This panel closes the left end of a plate reader's hood. Measure x from the reader's centre line, y rearwards from the hood's lower front edge, and z from the bench.

- The hood's front and top sheet ends against the panel. Seen from the side, its outside runs from y 0, z 185, leans back 17.5°, turns through a 30 mm radius and continues level at z 365. Its left end leans inwards by 13°.
- The front cover ahead of y 0 has its side at x -242.5, its lower edge at z 104 and a top edge that rises 4° rearwards to z 185. The panel must continue these lines.
- The base wall's outer face is at x -240.5 and its top at z 161.5, with M4 threads at y 70 and 300, z 125.
- The rear panel's inner face is at y 398.8, with an M4 screw at x -206.5, z 290.
- Outside surfaces are wiped with detergent and 70% ethanol.
- Quantity: 400 a year. No forming tools for parts over 200 mm.

The panel must join an upright skirt to a side that leans inwards, and continue the lines of the front cover. A single 13° fold does this. It starts at z 185 and rises 4° to the rear, in line with the cover's top edge.

The part is 1.2 mm DC01 steel, laser cut and folded, since it is about 400 mm long and no forming tool is allowed. Its upper outline follows the hood's profile, including the 30 mm shoulder, so the front and top sheet butts against its inner face and can be welded along the whole edge. It is powder coated after welding.

The skirt hangs to z 104 and overlaps the base wall by 161.5 - 104 = 57.5 mm. Between them is 0.8 mm, enough to lower the hood over the base. Two 4.5 mm holes take the M4 screws.

At the back, a 23 mm leg is folded inwards along the rear panel's inner face and holds a clinch nut for its screw.

The model, in OpenSCAD:

```openscad
// Left hood side.

$fn = 144;

T = 1.2;  // covers: thickness
R = 1.5;  // covers: inner bend radius
BEND = T + R;
CLEAR_4 = 4.5;
CLINCH_HOLE = 5.4;
HALF = 242.5;
BACK = 400;
SKIRT = 104;
KINK = 185;
TOP = 365;
LEAN = 13;      // hood sides
RAKE = 17.5;    // hood front
SLOPE = 4;      // front cover's top edge and side crease
SHOULDER = 30;  // radius of the hood's shoulder
REAR = BACK - T;
HOOD_SCREWS = [[70, 125], [300, 125]];  // y, z
SIDE_BOLT = [206.5, 290];               // x, z
eps = 0.01;

crease = BEND * tan(LEAN / 2);
corner = acos(-sin(LEAN) * sin(SLOPE));
end = back(crease)[0];

// Point of the side's rear edge at height v on the face
function back(v) =
    [(REAR - BEND * tan(corner / 2) + v * cos(LEAN) * sin(SLOPE)) / cos(SLOPE), v];

function reverse(list) = [for (i = [len(list) - 1 : -1 : 0]) list[i]];

// One skin of a bend, with a straight run of length leg after it
function skin(r, angle, leg, steps = 24) = concat(
    [[r, -eps]],
    [for (i = [0 : steps]) r * [cos(i * angle / steps), sin(i * angle / steps)]],
    [r * [cos(angle), sin(angle)] + leg * [-sin(angle), cos(angle)]]
);

// Section of a bend around the origin, from +x towards +y
module bend_section(angle, leg = eps) {
    polygon(concat(skin(BEND, angle, leg), reverse(skin(R, angle, leg))));
}

// Frame of the side crease: y runs along it
module crease_frame() {
    translate([HALF, 0, KINK]) rotate([SLOPE, 0, 0]) children();
}

module skirt_face() {
    crease_frame() rotate([90, 0, 90]) children();
}

module side_face() {
    crease_frame() rotate([0, -LEAN, 0]) rotate([90, 0, 90]) children();
}

// A flat of sheet; the metal lies under its plane.
module panel(points) {
    translate([0, 0, -T]) linear_extrude(T) polygon(points);
}

// A bend and its leg on the edge a-b of a flat that lies to its left
module flange(a, b, leg, angle) {
    translate([a[0], a[1], 0])
        rotate(-atan2(b[0] - a[0], b[1] - a[1]))
            translate([0, 0, -BEND])
                rotate([-90, -90, 0])
                    linear_extrude(norm(b - a)) bend_section(angle, leg);
}

// The hood seen from the side.
module hood_profile() {
    hull() {
        polygon([[0, SKIRT], [REAR, SKIRT], [REAR, TOP], [0, KINK]]);
        translate([(TOP - SHOULDER - KINK) * tan(RAKE) + SHOULDER / cos(RAKE), TOP - SHOULDER])
            circle(SHOULDER);
    }
}

module right_side() {
    difference() {
        union() {
            intersection() {
                union() {
                    skirt_face()
                        panel([[-15, -120], back(-120), [end, -crease], [-15, -crease]]);
                    crease_frame()
                        translate([-BEND, end, -crease])
                            rotate([90, 0, 0])
                                linear_extrude(end + 15) bend_section(LEAN);
                    side_face()
                        panel([[-15, crease], back(crease), back(190), [-15, 190]]);
                }
                rotate([90, 0, 90]) linear_extrude(HALF + 1) hood_profile();
            }
            side_face() flange(back(8), back(132), 23, corner);
        }
        for (p = HOOD_SCREWS)
            translate([HALF - 2, p[0], p[1]])
                rotate([0, 90, 0]) cylinder(d = CLEAR_4, h = 2 + eps);
        translate([SIDE_BOLT[0], REAR + eps, SIDE_BOLT[1]])
            rotate([90, 0, 0]) cylinder(d = CLINCH_HOLE, h = 2 + eps);
    }
}

mirror([1, 0, 0]) right_side();
```
